Each end of a server's cooling fan gets a cap that centres the fan in a wider pocket, gives fingers a hold for lifting it out, and lets the lid press it down through a rubber pad of 20 × 5 × 0.5 mm. The datum is the centre of the fan's end face: y up, z away from the fan. The fan is 40 × 40 mm, with a 37.4 mm bore and 3.5 mm holes 32 mm apart. The pocket is at least 43.1 mm wide between steel partitions, which begin 6.25 mm in from the fan's front end and 9.75 mm in from its rear end. Beside each of the two middle fans, one partition is the side of a bracket instead, which begins 0.75 mm in from the front end and 17.25 mm in from the rear end. Its floor is at y = -20. At each end a wall begins at z = 2.34, bent up from the floor with an inside radius of 0.91 mm; the front one stops at y = 18.68, the rear one at y = -14.8. The lid's underside is at y = 20.27. The fan's lead leaves at one side, near the top. Fans weigh 100 g and run constantly. With sixteen in every server, 320,000 are needed a year, all alike.

At 320,000 a year the cap should need no screws, so it is one PC-ABS V0 moulding that presses on. Four pegs enter the fan's holes. Each has four small ribs that stand 0.1 mm proud of the hole's wall and crush as they go in.

The plate is 2 mm thick, within the 2.34 mm at the fan's end, and 42.6 mm wide, which leaves 0.5 mm of play in the narrowest pocket. Two wings, 1.25 mm thick, reach 12 mm along the fan's sides and fill the gap to the partitions. At the rear of the two middle fans, though, one wing ends 5.25 mm short of the bracket, so that end of the fan can swing towards it. The wings must grow to 20 mm, which overlaps the bracket by 2.75 mm and still leaves 16 mm between the wings of a fan's two caps. The 37 mm opening keeps the fan's bore almost clear.

A lip 1.2 mm thick runs 8 mm out over the top of the front end wall, clearing it by about 0.1 mm. It is the finger hold and carries the pad, which stands 0.2 mm above the lid's underside and is squeezed by it. Notches on both sides pass the lead, so the same cap fits either end.

The part in CadQuery (millimetres):

```python
"""Fan cap. Pressed onto each end of a fan. y is up; the fan lies below z = 0."""

import cadquery as cq

DRAFT = 0.6
FAN = 40
FAN_BORE = 37.4
FAN_HOLES = 32
FAN_HOLE = 3.5
POCKET = 44
CAP_W = POCKET - 1.4
CAP_T = 2
LIP = 8


def half(size, middle=0):
    return middle - size / 2, middle + size / 2


cap = (
    cq.Workplane("XY")
    .box(CAP_W, FAN, CAP_T, centered=(True, True, False))
    .edges("|Z")
    .fillet(0.5)
    .faces(">Z")
    .workplane(origin=(0, 0, 0))
    .hole(FAN_BORE - 0.4)
    .pushPoints([(x, 13.5) for x in half(CAP_W)])
    .rect(4, 6)  # for the lead
    .cutThruAll()
)
cap = cap.faces(">Z").edges("<Y").chamfer(0.45)

lip = (
    cq.Workplane("XY", origin=(0, FAN / 2 - 0.6, CAP_T))
    .rect(CAP_W - 1, 1.2)
    .extrude(LIP, taper=DRAFT)
)

# wings and pegs
wings = (
    cq.Workplane("XY")
    .pushPoints([(x, 0) for x in half(CAP_W - 1.25)])
    .rect(1.25, 18)
    .extrude(-12, taper=DRAFT)
)

# each peg has four ribs, which crush in the fan's hole
peg = (
    cq.Workplane("XY")
    .circle(FAN_HOLE / 2 - 0.15)
    .extrude(-3)
    .polarArray(FAN_HOLE / 2 - 0.3, 0, 360, 4)
    .circle(0.4)
    .extrude(-3)
)
pegs = (
    cq.Workplane("XY")
    .rarray(FAN_HOLES, FAN_HOLES, 2, 2)
    .eachpoint(lambda loc: peg.val().moved(loc))
)

result = cap.union(lip).union(wings).union(pegs)
```
